This link joins a robot's shoulder to its elbow, standing beside both. Datum: shoulder axis; z toward the elbow, y outward from the robot's middle plane.

- Shoulder gear unit: 284 mm round, face at y = 169; 21 M12 threads at radius 128 (9.5° apart), 12 M16 at radii 101 (17°) and 73 (23°), in three equal groups, one toward the elbow.
- Elbow gear unit at z = 1,075: 250 mm round, face at y = 195; 18 M12 at radius 114 (11.5°), 6 M16 at 86 (19°), in three groups, one toward the shoulder.
- Keep clear: within 215 mm of the shoulder axis all below y = 150; within 180 mm of the elbow axis all below y = 180, and within 140 mm all below y = 181.
- Balancer: a 60 mm pin at x = −245, z = 15, pulled with 24 kN by a 40 mm wide eye centred on y = 135.
- Elbow buffers strike at radius 214, y = 158, 32° either side of the link's midline, with 51 kN.
- Shoulder buffers strike the flanks at y = 78: at z = 232 on the +x side with 47 kN, at z = 256 on the −x side with 43 kN.
- A 36 mm harness runs up the outside, clamped at z = 280 and 735 by M8 screws 92 mm apart. A sheet cover over it takes four M6 screws, at x = ±60, z = 370 and 570.
- The gear units' greased bores, 44 mm at the shoulder and 40 mm at the elbow, are shut by this link, each with a 50 × 2.5 mm O-ring.
- Bending 17 kN m. 1,500 a year.

Bending of 17 kN m over more than a metre calls for a deep closed section. I cast it hollow in ductile iron, with sand cores, and machine both ends.

The waist is about 226 mm wide and 146 thick, with side walls near 21 mm. Its section modulus is about 700 cm³, so even the full 17 kN m gives only 24 MPa. Stiffness sets the size. The inner side bellies out toward the shoulder, where there is room above the neighbouring drum.

The corner of the hollow's plan toward the lug is at x = −130, which leaves 16 mm of the flank. At x = −160 it would leave only 3 to 5 mm near x = −128, z = 210, and break through in a slit up to 5 mm wide from y = 120 to 152.

Each end has a 27 mm plate between gear unit and screw heads. Three pockets hold the screws, with 40 mm ribs between them. At the shoulder they grip 0.12 × (21 × 65 × 0.128 + 12 × 120 × 0.087) = 36 kN m by friction.

A lug, 91 mm thick, holds the balancer pin. Two notches below the elbow give the buffers machined faces. The harness lies in a groove 46 mm deep; two core openings break into it.

The part in CadQuery (millimetres):

```python
"""Upper arm."""

import math
import cadquery as cq

UPPER_ARM = 1075
STOCK, DRAFT = 4, 1.5  # machining stock and draft of the castings
OVER = STOCK + 4  # how far the cutters reach out of a face
LEAD = 0.5
GLAND_W = 3
GLAND_DEEP = 1.95
PITCH = {4: 0.7, 5: 0.8, 6: 1, 8: 1.25, 10: 1.5, 12: 1.75, 16: 2, 20: 2.5, 24: 2}
CLEAR = {4: 4.5, 5: 5.5, 6: 6.6, 8: 9, 10: 11, 12: 13.5, 16: 17.5, 20: 22}
J2_OUT, J2_CARRIER = 57, 284
J3_OUT, J3_CARRIER = 52, 250
HUB_SEAL = 50
CHEEK_R = 215
CHEEK_Y = 112
ARM_Y, ARM_EDGE, ARM_WALL = 250, 18, 16
SHOULDER_R, SHOULDER_IN, SHOULDER_SEAT, ELBOW_R, ELBOW_IN, ELBOW_SEAT = 195, 156, 196, 170, 185, 222
CRANK_X, CRANK_Z, LUG_R = -245, 15, 54
RIB_W, HUB_R, GROOVE_W, GROOVE_DEEP = 40, 48, 70, 46
COVER_FROM = 350
COVER_TO = 590
LOW_CLAMP = 280
HIGH_CLAMP = 735
PIN_BODY = 60
PIN_CAP = 94
RING_R = 180
RING_Y = 143
NOTCH = 32


def facing(way, x=0, y=0, z=0, turn=0):
    """The plane through a point that looks along an axis."""
    normal = cq.Vector(*[(way[1] == axis) * (1 if way[0] == "+" else -1) for axis in "XYZ"])
    across = cq.Vector(0, 1, 0) if way[1] == "X" else cq.Vector(1, 0, 0)
    return cq.Plane((x, y, z), across, normal).rotated((0, 0, turn))


def polar(r, angle):
    return r * math.cos(math.radians(angle)), r * math.sin(math.radians(angle))


def ring(pcd, count):
    return [polar(pcd / 2, 180 / count + 360 * k / count) for k in range(count)]


def grid(xs, ys):
    return [(x, y) for x in xs for y in ys]


def groups(*rows):
    """Bolts in three groups, over the posts of a reducer's carrier. rows: radius, count, angle between them."""
    return [polar(r, post + step * (k - (count - 1) / 2)) for post in (30, 150, 270) for r, count, step in rows for k in range(count)]


def outline(plane, corners):
    """A closed wire from corners (x, y) or (x, y, radius)."""
    runs = []
    for before, here, after in zip(corners[-1:] + corners[:-1], corners, corners[1:] + corners[:1]):
        p = cq.Vector(*here[:2])
        if len(here) < 3:
            runs.append((p,))
            continue
        u = (cq.Vector(*before[:2]) - p).normalized()
        v = (cq.Vector(*after[:2]) - p).normalized()
        half = math.acos(u.dot(v)) / 2
        leg, rise = here[2] / math.tan(half), here[2] / math.sin(half) - here[2]
        runs.append((p + u * leg, p + (u + v).normalized() * rise, p + v * leg))
    return joined(plane, runs)


def belt(plane, circles, grow=0):
    """A closed wire that runs anticlockwise round circles (x, y, radius); a negative radius is a hollow."""
    circles = [(cq.Vector(x, y), r + grow) for x, y, r in circles]
    normals = [math.degrees(math.atan2((b - a).y, (b - a).x) - math.acos((ra - rb) / (b - a).Length))
               for (a, ra), (b, rb) in zip(circles, circles[1:] + circles[:1])]
    runs = []
    for (centre, r), come, go in zip(circles, normals[-1:] + normals[:-1], normals):
        sweep = (go - come) % 360 if r > 0 else -((come - go) % 360)
        runs.append([centre + cq.Vector(*polar(r, come + sweep * f)) for f in (0, 0.5, 1)])
    return joined(plane, runs)


def joined(plane, runs):
    """A closed wire from points and three-point arcs, with lines between them."""
    at = runs[-1][-1]
    sketch = cq.Workplane(plane).moveTo(at.x, at.y)
    for run in runs:
        if (run[0] - at).Length > 1e-6:
            sketch = sketch.lineTo(run[0].x, run[0].y)
        if len(run) == 3:
            sketch = sketch.threePointArc(run[1], run[2])
        at = run[-1]
    return sketch.close()


def oblong(plane, w, h, r, x=0, y=0):
    return outline(plane, [(x - w / 2, y - h / 2, r), (x + w / 2, y - h / 2, r), (x + w / 2, y + h / 2, r), (x - w / 2, y + h / 2, r)])


def spun(profile, plane=cq.Plane.XY()):
    """The solid of a half section [(r, z), ...] about a plane's normal."""
    solid = outline("XZ", profile).revolve(360, (0, 0), (0, 1)).val()
    return cq.Workplane(obj=solid.moved(cq.Location(plane)))


def lofted(start, end):
    """The solid with straight flanks between two wires."""
    return cq.Workplane(obj=cq.Solid.makeLoft([start.val(), end.val()], True))


def inset(length, taper):
    """How much a drafted side leans in over a length."""
    return length * math.tan(math.radians(taper))


def bore(plane, d, depth=0, lead=False):
    """The cutter of a bore or a round seat; lead: with the chamfered mouth of a fit."""
    r = d / 2
    mouth = [(r, -LEAD), (r + LEAD, 0), (r, 0)] if lead else []
    return spun([(0, -depth), (r, -depth), *mouth, (r, OVER), (0, OVER)], plane)


def gland(plane, d, sunk=0):
    """The recess for an O-ring round a bore or pilot."""
    return bore(plane, d + 2 * GLAND_W, sunk + GLAND_DEEP)


def tap_drill(size):
    return round(size - PITCH[size] + 0.01, 1)


def drilled(plane, spots, profile):
    hole = spun(profile).val()
    return cq.Workplane(plane).pushPoints(spots).eachpoint(lambda place: hole.moved(place), True)


def tapped(plane, spots, size, thread):
    r, core, depth = size / 2, tap_drill(size) / 2, thread + 3 * PITCH[size]
    return drilled(plane, spots, [(0, -depth - core * math.tan(math.radians(20))), (core, -depth),
                                  (core, -thread), (r, -thread), (r, OVER), (0, OVER)])


def cleared(plane, spots, size, depth):
    r = CLEAR[size] / 2
    return drilled(plane, spots, [(0, -depth - r * math.tan(math.radians(20))), (r, -depth), (r, OVER), (0, OVER)])


CAP_BOLTS = ring(77, 4)
CLAMP_BOLTS = [(-46, 0), (46, 0)]
ARM_OUTLINE = [(0, 0, SHOULDER_R), (620, 330, -500), (1318, 680, -1200), (0, UPPER_ARM, ELBOW_R),
               (-1308, 650, -1200), (-216, 270, -100), (CRANK_X, CRANK_Z, LUG_R)]
ARM_FLANK = [(26, -300), (26, 0), (28, 260), (72, 520), (133, 780), (142, 950), (142, 1400)]
J2_SMALL, J2_LARGE = groups((128, 7, 9.5)), groups((101, 2, 17), (73, 2, 23))
J3_SMALL, J3_LARGE = groups((114, 6, 11.5)), groups((86, 2, 19))
SHOULDER_FACE, ELBOW_FACE = facing("+Y", y=SHOULDER_SEAT), facing("+Y", 0, ELBOW_SEAT, UPPER_ARM, turn=180)
SHOULDER_BACK, ELBOW_BACK = facing("-Y", y=SHOULDER_IN), facing("-Y", 0, ELBOW_IN, UPPER_ARM)
CRANK = facing("+Y", CRANK_X, ARM_Y - 3, CRANK_Z)
COVER, COVER_BOLTS = facing("+Y", 0, ARM_Y, (COVER_FROM + COVER_TO) / 2), grid((-60, 60), (-100, 100))
ARM_CLAMPS = [facing("+Y", 0, ARM_Y, z) for z in (LOW_CLAMP, HIGH_CLAMP)]
CORE_HOLES = (400, 540)  # under the cable cover
ARM_LIFTS = [facing("+Y", 177, ARM_Y, -20), facing("+Y", 0, ARM_Y, 918)]  # for eyebolts


def notch(side):
    """The elbow's buffers meet the sides of the notches."""
    plane = facing("-Y", 0, ELBOW_IN - STOCK - 1, UPPER_ARM, turn=side * NOTCH - 90)
    return oblong(plane, 130, 76, 12, 222, side * 38).extrude(48)


def bolt_pockets(plane, radius, height):
    """Three sectors between the ribs of a round end."""
    plane = plane.rotated((0, 0, 90))
    ribs = cq.Workplane(plane).polarArray(radius / 2, 0, 360, 3).box(radius + 10, RIB_W, 3 * height)
    return cq.Workplane(plane).circle(radius).circle(HUB_R).extrude(height).cut(ribs).edges("|Y").fillet(14)


def arm_flank(wall=0):
    """What lies beyond the arm's inner side, which bellies out above the shoulder."""
    return (
        cq.Workplane(facing("+X", -400))
        .spline([(y + wall, z) for y, z in ARM_FLANK])
        .lineTo(-50, ARM_FLANK[-1][1])
        .lineTo(-50, ARM_FLANK[0][1])
        .close()
        .extrude(800)
    )


def arm_groove(grow=0):
    """The cable's bed along the outer face."""
    floor = ARM_Y - GROOVE_DEEP - grow
    line = [(ARM_Y + 20, LOW_CLAMP - 55 - 3 * grow), (floor, LOW_CLAMP + 85, 150), (floor, HIGH_CLAMP - 85, 150), (ARM_Y + 20, HIGH_CLAMP + 55 + 3 * grow)]
    width, lean = GROOVE_W + 2 * grow + 6, inset(100, 4)
    sides = lofted(
        oblong(facing("-Y", y=ARM_Y + 30), width, 1000, 20, y=500),
        oblong(facing("-Y", y=ARM_Y - 70), width - 2 * lean, 1000 - 2 * lean, 20 - lean, y=500),
    )
    return outline(facing("+X", -100), line).extrude(200).intersect(sides)


def arm_ends(wall=0):
    """The room for the neighbours' drums at the shoulder and the elbow."""
    shoulder, elbow = [
        spun([(0, STOCK - wall), (clear, STOCK - wall, 14 + wall), (clear + 22, 140), (0, 140)], plane)
        for plane, clear in ((SHOULDER_BACK, CHEEK_R + 8 + wall), (ELBOW_BACK, RING_R + 10 + wall))
    ]
    return shoulder.union(elbow)


def crank_slot(y, half):
    """An arc-shaped slot round the shoulder, from 132 to 202 degrees."""
    r, cap = math.hypot(182, half), math.degrees(math.atan(half / 182))
    return (
        cq.Workplane(facing("-Y", y=y))
        .moveTo(*polar(182 + half, 132))
        .threePointArc(polar(182 + half, 167), polar(182 + half, 202))
        .threePointArc(polar(r, 202 + cap), polar(182 - half, 202))
        .threePointArc(polar(182 - half, 167), polar(182 - half, 132))
        .threePointArc(polar(r, 132 - cap), polar(182 + half, 132))
        .close()
    )


def is_rim(edge):
    along = edge.tangentAt(0.5)
    return abs(along.y) < 0.5 and not (edge.geomType() == "LINE" and abs(along.x) > 0.999)


def arm_blank():
    arm = lofted(
        belt(facing("-Y", y=ARM_Y), ARM_OUTLINE),
        belt(facing("-Y", y=ARM_Y - 215), ARM_OUTLINE, -inset(215, DRAFT)),
    )
    arm = arm.cut(arm_flank()).edges().filter(is_rim).fillet(ARM_EDGE)
    arm = arm.cut(arm_ends())
    arm = arm.union(spun([(0, -ARM_EDGE), (15, -ARM_EDGE), (13.5, 0, 2), (0, 0)], ARM_LIFTS[0]))
    arm = arm.cut(spun([(0, -9), (134, -9, 4), (138, STOCK), (0, STOCK)], SHOULDER_BACK))
    lug = [
        outline(facing("-Y", y=SHOULDER_IN - z), [(-420, -200), (-100, -200), (-100, 120), (-128 + ease, 190), (-128 + ease, 300), (-420, 300)])
        for z, ease in ((STOCK, 0), (140, 8))
    ]
    arm = arm.cut(lofted(*lug))
    # lightens the crank
    arm = arm.cut(lofted(crank_slot(SHOULDER_IN - STOCK, 19), crank_slot(SHOULDER_IN - STOCK + 48, 19 - inset(48, 4))))
    arm = arm.cut(arm_groove())
    for z, r, deep in ((0, 160, 32), (UPPER_ARM, 143, 12)):  # dished faces, each with its hub
        dish = [(0, 3 - deep), (24, 3 - deep, 3), (28, 8 - deep, 3), (37, 8 - deep, 3), (42, -deep, 3), (r - 9, -deep, 5), (r, 1), (0, 1)]
        arm = arm.cut(spun(dish, facing("+Y", 0, ARM_Y, z)))
    return arm


def arm_room():
    """The hollow of the beam"""
    plan = [(-130, 180, 20), (124, 180, 20), (98, 300, 200), (96, 740, 200), (110, 862, 40), (78, 912, 20), (-78, 912, 20), (-105, 868, 40), (-86, 720, 200), (-90, 250, 80)]
    room = outline(facing("-Y", y=ARM_Y - ARM_WALL - 6), plan).extrude(200).faces("|Y").edges().fillet(12)
    room = room.cut(arm_flank(ARM_WALL)).cut(arm_groove(ARM_WALL + 4)).cut(arm_ends(ARM_WALL + 2))
    lean = inset(120, 2)
    for z in CORE_HOLES:
        room = room.union(lofted(
            oblong(facing("+Y", 0, 170, z), 50, 80, 24),
            oblong(facing("+Y", 0, 290, z), 50 - 2 * lean, 80 - 2 * lean, 24 - lean),
        ))
    return room


ARM_CUTS = [
    belt(SHOULDER_BACK, [(0, 0, SHOULDER_R + 12), (CRANK_X, CRANK_Z, LUG_R + 12)]).extrude(OVER),
    bore(SHOULDER_BACK, J2_CARRIER, CHEEK_Y + J2_OUT - SHOULDER_IN, lead=True),
    bore(ELBOW_BACK, 2 * ELBOW_R + 8),
    bore(ELBOW_BACK, J3_CARRIER, RING_Y + J3_OUT - ELBOW_IN, lead=True),
    notch(1),
    notch(-1),
    gland(SHOULDER_BACK, HUB_SEAL, CHEEK_Y + J2_OUT - SHOULDER_IN),
    gland(ELBOW_BACK, HUB_SEAL, RING_Y + J3_OUT - ELBOW_IN),
    bolt_pockets(SHOULDER_FACE, 143, ARM_Y - SHOULDER_SEAT),
    bolt_pockets(ELBOW_FACE, 130, ARM_Y + STOCK - ELBOW_SEAT),
    bore(CRANK, PIN_CAP + 2),
    bore(CRANK, PIN_BODY, ARM_Y - SHOULDER_IN - 2, lead=True),
    cleared(SHOULDER_FACE, J2_SMALL, 12, 28),
    cleared(SHOULDER_FACE, J2_LARGE, 16, 28),
    cleared(ELBOW_FACE, J3_SMALL, 12, 28),
    cleared(ELBOW_FACE, J3_LARGE, 16, 28),
    tapped(CRANK, CAP_BOLTS, 6, 14),
    tapped(COVER, COVER_BOLTS, 6, 12),
    tapped(COVER, grid((-76, 76), (-150, 190)), 10, 14),  # for the brackets of a tool's hoses
    *[tapped(plane, CLAMP_BOLTS, 8, 14) for plane in ARM_CLAMPS],
    *[tapped(plane, [(0, 0)], 12, 22) for plane in ARM_LIFTS],
]

part = arm_blank().cut(arm_room())
for cutter in ARM_CUTS:
    part = part.cut(cutter)

result = part
```
